A 1:64 model SUV needs a dark rear window that looks like one surface with its body. Datum in mm: ground, mid-wheelbase, tail toward +y.

- The body's wall is 1.2 thick. Its outer surface is supplied as a reference; its middle line passes (y, z) 27.1, 23.2; 28.8, 22; 30.9, 20; 32.4, 17.5. From y 32 back, the body's tail deck covers that surface; on the middle line, the deck's inner face is at z 17.4 by the opening's rear edge.
- The opening is cut straight down through that wall. Seen from above, its corners are (±3, 31.5), (±8.8, 30.6) and (±8.3, 27), rounded to 0.9.
- It goes in from inside the body, is glued there, and must not be pushed out or show its glue.
- Inside, keep clear of a magnet seat that ends at y 22.3, and of all below z 17.
- It must stay in place in a 900 mm drop.
- Make 100,000 a year.

Smoked polystyrene gives the dark gloss straight from the mould. The pane fills the opening with a 0.04 mm glue gap all round, and its outer face follows the body's own surface, so the two read as one.

A pane only as thick as the wall would have as little as 1.4 mm of edge to glue, along the top. I let it reach a further 1.1 to 1.3 mm inward, which leaves a corner behind the wall for a bead of glue and makes the pane stiff. The lower edge ends flat at z 17.2, at most 0.2 mm past the wall, so there is no corner for a bead there: the glue must fill the gap itself, along some 1.8 mm of edge.

Along the top, a lip 14 mm wide runs forward to y 26.2, under the roof. It laps the body by 0.8 mm, seen from above. It stops the pane flush on assembly and keeps the top edge from being pushed out. The sides and bottom have no lip and rely on glue.

The two mould halves meet in the rim, and the gate sits on the hidden face.

The part in FreeCAD (millimetres):

```python
"""Rear window."""

import math
import FreeCAD as App
import Part
from FreeCAD import Vector

SHELL = 1.2
GLUE = 0.04
ROOF_Z = 23.8
CABIN = [(13.3, -21, 32.8, 14.5), (12.9, -17, 32.4, 17.5), (11.9, -12.4, 30.9, 20), (10.95, -8.4, 28.8, 22), (10.2, -5.2, 27.1, 23.2), (9, -2, 25.2, ROOF_Z)]
CABIN_TAPER = 0.022
REAR_WINDOW = [(0, 31.5), (3, 31.5), (8.8, 30.6), (8.3, 27), (0, 27.3)]  # x, y
FLANGE = 1.2


def eased(xs, ys, x):
    """A curve through the given values that never overshoots them."""
    rates = [(q - p) / (b - a) for a, b, p, q in zip(xs, xs[1:], ys, ys[1:])]
    slopes = [rates[0], *(2 * p * q / (p + q) if p * q > 0 else 0 for p, q in zip(rates, rates[1:])), rates[-1]]
    k = min(max(sum(a <= x for a in xs) - 1, 0), len(rates) - 1)
    h = xs[k + 1] - xs[k]
    t = (x - xs[k]) / h
    return (1 + 2 * t) * (1 - t) ** 2 * ys[k] + t * (1 - t) ** 2 * h * slopes[k] + t * t * (3 - 2 * t) * ys[k + 1] + t * t * (t - 1) * h * slopes[k + 1]


def quarter(across, along, aspect, count=16):
    """Evenly spaced points on a quarter of a rounded oblong of half-size 1."""
    turns = [math.pi / 4 * (1 - math.cos(k * math.pi / 2000)) for k in range(2000)]
    fine = [*((math.sin(t) ** (2 / across), math.cos(t) ** (2 / along)) for t in turns), (1, 0)]
    run = [0]
    for a, b in zip(fine, fine[1:]):
        run.append(run[-1] + math.hypot(b[0] - a[0], aspect * (b[1] - a[1])))
    points = []
    for k in range(count):
        s = run[-1] * k / count
        i = sum(r <= s for r in run) - 1
        t = (s - run[i]) / (run[i + 1] - run[i])
        points.append(tuple(a + (b - a) * t for a, b in zip(fine[i], fine[i + 1])))
    return points


def plan(front, back, aspect):
    """A whole ring from its front and back corners, starting in the middle of the back."""
    half = [*quarter(*back, aspect), (1, 0), *((x, -y) for x, y in quarter(*front, aspect)[::-1])]
    return [(-x, y) for x, y in half] + half[-2:0:-1]


def closed_spline(points):
    curve = Part.BSplineCurve()
    curve.interpolate(Points=points, PeriodicFlag=True, Parameters=[float(k) for k in range(len(points) + 1)])
    return Part.Wire([curve.toShape()])


def lofted(rows, outline, inset, foot, head, taper=0.0):
    """A smooth solid through rings (half-width, front, back, level), moved in by inset, and flat at its foot and head."""
    rows = [[eased(range(len(rows)), column, k / 3) for column in zip(*rows)] for k in range(3 * len(rows) - 2)]
    rings = [[Vector(w * u * (1 - taper * (v + 1)), (front + back + v * (back - front)) / 2, level) for u, v in outline] for w, front, back, level in rows]
    moved = []
    for k, ring in enumerate(rings):
        below, above = rings[max(k - 1, 0)], rings[min(k + 1, len(rings) - 1)]
        moved.append([p - (ring[(i + 1) % len(ring)] - ring[i - 1]).cross(above[i] - below[i]).normalize() * inset for i, p in enumerate(ring)])
    moved[0] = [a + (b - a) * ((foot - inset / 2 - a.z) / (b.z - a.z)) for a, b in zip(moved[0], moved[1])]
    moved[-1] = [Vector(p.x, p.y, head - inset) for p in moved[-1]]
    return Part.makeLoft([closed_spline(ring) for ring in moved], True, False, False, 8)


def cabin(inset=0.0):
    return lofted(CABIN, plan((2.7, 14), (3, 16), 1.8), inset, CABIN[0][3], ROOF_Z, CABIN_TAPER)


def both_sides(half):
    """A whole outline from its left half, which starts and ends on the middle line."""
    return [*half[1:-1], *((-x, y) for x, y in half[-2:0:-1])]


def rounded(points, radius, grow=0.0):
    """A convex outline with rounded corners, moved out by grow."""
    corners = [Vector(x, y, 0) for x, y in points]
    arcs = []
    for i, p in enumerate(corners):
        u = (corners[i - 1] - p).normalize()
        v = (corners[(i + 1) % len(corners)] - p).normalize()
        centre = p + (u + v) * (radius / u.cross(v).Length)
        reach = (centre - p).dot(u)
        arcs.append([centre + (q - centre).normalize() * (radius + grow) for q in (p + u * reach, p, p + v * reach)])
    edges = []
    for arc, following in zip(arcs, arcs[1:] + arcs[:1]):
        edges.append(Part.Arc(*arc).toShape())
        edges.append(Part.LineSegment(arc[2], following[0]).toShape())
    return Part.Face(Part.Wire(edges))


def prism(outline, start, end):
    """The outline run through from start to end along z."""
    return outline.translated(Vector(0, 0, start)).extrude(Vector(0, 0, end - start))


def glazed(pane, flange, back):
    """Panes flush with the cabin, on a flange that lies against its inside; back is how far the flange reaches in."""
    inside = cabin(SHELL)
    rim = flange.common(inside)
    glass = pane.common(cabin())
    return glass.fuse(rim).cut(inside.translated(back))


flange = rounded([(-7, 26.2), (7, 26.2), (7, 29), (-7, 29)], 0.5)
rear_window = rounded(both_sides(REAR_WINDOW), 0.9, -GLUE)

result = glazed(prism(rear_window, 17.2, 25), prism(flange, 17.2, 25), Vector(0, -FLANGE / 2, -FLANGE))
Part.show(result)
```
